An energy chain feeds the arm that travels across our truck, and its lower run lies on a beam where heavy rollers also run. Keep the chain out of their way.

Origin: middle of the beam's top face, x forward, y to the left. The chain is 46 wide and 25 high, with its centre line at x -24. Its fixed end bracket occupies y -120 to -100, and its two screws go into M4 threads in the beam at x -24 ±18.5, y -110. The chain's bend rolls along, and its centre line reaches y 725 at the end of travel.

The rollers' near side runs at x 10.7, and a hard strip for them starts at x 2. A plate stands behind the beam at x -50, and the frame ends at y 750. The beam is structural steel, and is painted after all welding. The only load is the chain's side push. Dry warehouse, 120 a year.

Side push from a plastic chain is small, so thin sheet will do: DC01, 2 mm, cut and bent to a U, welded to the beam and painted with it.

The space from x -50 to 2 decides the width. The trough is 51 wide outside, from -49.5 to 1.5, and 47 inside, which gives the 46 mm chain half a millimetre on each side. It stays about 9 mm from the rollers.

The walls are 30 high. Above the 2 mm floor that leaves 28, so they cover the chain's 25 mm.

The length is 845, from y -120 to 725. The trough thus starts under the fixed bracket and ends where the bend's centre line gets to at full travel. Two 4.5 mm holes near the fixed end let the bracket's own screws pass through into the beam, so they clamp chain and trough together. They hold that end alone, and would leave 835 mm of trough free to lift and swing toward the rollers. So once the holes are lined up, the floor's far end is welded to the beam too, with a 2 mm fillet across it at y 725.

The model, in FreeCAD:

```python
"""Chain trough. It keeps the energy chain off the rollers' track. The origin here is the brief's x -24, y -100 on the beam's top face, where the chain leaves its fixed bracket."""

import FreeCAD as App
import Part
from FreeCAD import Vector

SIDES = (-1, 1)
FREE = {3: 3.4, 4: 4.5, 5: 5.5, 6: 6.6, 8: 9, 10: 11, 12: 13.5, 16: 17.5, 20: 22}
FRAME_L = 1500
BUFFER = (30, 20, 8)
DRAG_R = 75
DRAG_END_L = 20
DRAG_SPARE = 100
DRAG_SCREWS = 37
TROUGH = (51, 30, 2)
ARM_TAIL_HALF = 80
TRAVERSE = FRAME_L / 2 - BUFFER[1] - ARM_TAIL_HALF  # the arm's travel, each way from the middle


def block(w, l, h, z, r):
    """A box along y from the trough's low end, with its two long bottom edges rounded."""
    box = Part.makeBox(w, l, h, Vector(-w / 2, -DRAG_END_L, z))
    edges = [e for e in box.Edges
             if abs(e.CenterOfMass.z - z) < 1e-6 and abs(abs(e.CenterOfMass.x) - w / 2) < 1e-6]
    return box.makeFillet(r, edges)


width, height, t = TROUGH
length = TRAVERSE + DRAG_R + DRAG_SPARE + DRAG_END_L
part = block(width, length, height, 0, 2 * t).cut(block(width - 2 * t, length, height, t, t))
for s in SIDES:
    part = part.cut(Part.makeCylinder(FREE[4] / 2, t + 2, Vector(s * DRAG_SCREWS / 2, -DRAG_END_L / 2, -1)))

result = part.removeSplitter()
Part.show(result)
```
